Two parallel rods at 60 mm centres carry a camera plate out from a bracket and let it slide fore and aft for balance. Each passes through a 15.04 mm slit clamp, 36 mm long, in the bracket, and one 18 mm long at the back of the plate; the plate reaches another 52 mm forward. The slide must give at least 70 mm, and standard accessories for 15 mm rods must clamp on in front of the plate. Together the rods carry a 4 kg camera up to 144 mm from the bracket's face. They are handled often, indoors; 300 are needed a year.

The accessory standard fixes the outside at 15 mm, so wall, length and material are left. I take drawn aluminium 6061-T6 tube, 16 mm outside with a 12 mm bore, since tube drawn to 15 mm can come 0.1 mm over size and then won't enter the 15.04 mm clamps. I have the outside centreless ground to 14.96–14.98 mm, face and chamfer both ends on the lathe, and anodise it against wear in the clamps, which adds about 0.01 mm.

With the camera fully out, each rod bends under half of 39 N × 144 mm. Its section modulus is 196 mm³, so the stress is 14 MPa, and the pair sags less than 0.2 mm. A solid bar would weigh 95 g against 34 g and isn't needed. The 1.5 mm wall takes the squeeze of the slit clamps, which grip nearly all round.

The length is 200 mm: 36 mm in the bracket, 84 mm of slide, 70 mm under the plate and 10 mm in front of it for accessories. A wider accessory clamp needs the plate set further back on the rods. The chamfers of 0.4 mm help the ends into the reamed bores.

The model, in FreeCAD:

```python
"""Rod."""

import FreeCAD as App
import Part
from FreeCAD import Vector

ROD_D = 15
ROD_BORE = 12
ROD_L = 200
EDGE = 0.4

rod = Part.makeCylinder(ROD_D / 2, ROD_L).cut(Part.makeCylinder(ROD_BORE / 2, ROD_L))
rims = [e for e in rod.Edges if isinstance(e.Curve, Part.Circle)]

result = rod.makeChamfer(EDGE, rims)
Part.show(result)
```
